Last gear in the hand-set height adjuster of a mower: it turns the lead screw that lifts the cutting unit.

Datum: lead screw's axis, on top of the gear housing; Z up.
- Lead screw: a shoulder at Z 0.3, then a 6 mm square up to Z 6.2, tapped M3. A screw with a 7 mm washer holds the gear down. No play on the square.
- Driving gear: PA6, 26 teeth, module 2, 20°, between Z 0.3 and 6.3, its axis 46 mm away. Together the pair should have 0.35 mm of backlash.

If the cutting unit is blocked and someone forces the knob, 0.32 N·m arrives here. Otherwise it turns 2.5 turns now and then, dry, without grease. We build 20,000 mowers a year.

Spacing and module give the teeth: 46 mm means 46 teeth in all, so this gear has 20. Each tooth is 0.175 mm thin, half of the pair's backlash. The forced knob puts 0.32 / 0.020 = 16 N on a tooth 6 mm wide, about 4 MPa at its root.

Acetal carries that easily and runs dry against PA6, since unlike plastics wear each other less. Moulding forms teeth and square in one shot.

A solid disc 6 mm thick would sink and pull the teeth out of round. Four pockets, 3.5 mm deep, therefore leave about 2.5 mm everywhere: in the web, in the rim under the teeth, and at the square's corners in the 13.5 mm hub. Cross ribs 2 mm thick tie hub to rim. The square is 5.96 mm, a light press on the shaft, and the washer overlaps each of its sides by 0.5 mm.

CAD program (CadQuery, mm):

```python
"""Screw gear. Z is the height over the lawn: the top of the gear housing, Z 0 in the brief, lies at 156."""

import math
import cadquery as cq

WALL = 2.5
DRAFT = 1
OVAL_TOP = 156
MODULE = 2
SCREW_TEETH = 20
BACKLASH = 0.35
SQUARE = 6
LOW_GEAR = (OVAL_TOP + 0.3, 162.3)


def slope(degrees):
    return math.tan(math.radians(degrees))


def gear(teeth, z0, z1):
    """Involute spur teeth, 20 degrees, with one tooth on +X."""
    pitch, angle = MODULE * teeth / 2, math.radians(20)
    base, root, tip = pitch * math.cos(angle), pitch - 1.25 * MODULE, pitch + MODULE
    start = max(base, root + 0.3)
    middle = (start + tip) / 2

    def flank(k, r, side):
        roll = math.acos(min(base / r, 1))
        turn = 2 * math.pi * k / teeth + side * (math.pi / (2 * teeth) - BACKLASH / (4 * pitch) + math.tan(angle) - angle - math.tan(roll) + roll)
        return (r * math.cos(turn), r * math.sin(turn))

    profile = cq.Workplane("XY", origin=(0, 0, z0)).moveTo(*flank(0, root, -1))
    for k in range(teeth):
        profile = (
            profile.lineTo(*flank(k, start, -1))
            .threePointArc(flank(k, middle, -1), flank(k, tip, -1))
            .lineTo(*flank(k, tip, 1))
            .threePointArc(flank(k, middle, 1), flank(k, start, 1))
            .lineTo(*flank(k, root, 1))
        )
        if k < teeth - 1:
            profile = profile.lineTo(*flank(k + 1, root, -1))
    return profile.close().extrude(z1 - z0)


def ring(outer, inner, z0, z1, draft=DRAFT):
    """A tube that stands on z0 and thins toward z1."""
    inset = abs(z1 - z0) * slope(draft)
    return (
        cq.Workplane("XZ")
        .polyline([(inner / 2, z0), (outer / 2, z0), (outer / 2 - inset, z1), (inner / 2 + inset, z1)])
        .close()
        .revolve(360, (0, 0, 0), (0, 1, 0))
    )


low, high = LOW_GEAR
base_plane = cq.Workplane("XY", origin=(0, 0, low))
spokes = base_plane.rect(40, 2).extrude(high - low).union(base_plane.rect(2, 40).extrude(high - low))
pocket = ring(MODULE * SCREW_TEETH - 10, 13.5, high, low + WALL).cut(spokes)
square = base_plane.rect(SQUARE - 0.04, SQUARE - 0.04).extrude(high - low)

result = gear(SCREW_TEETH, low, high).cut(pocket).cut(square)
```
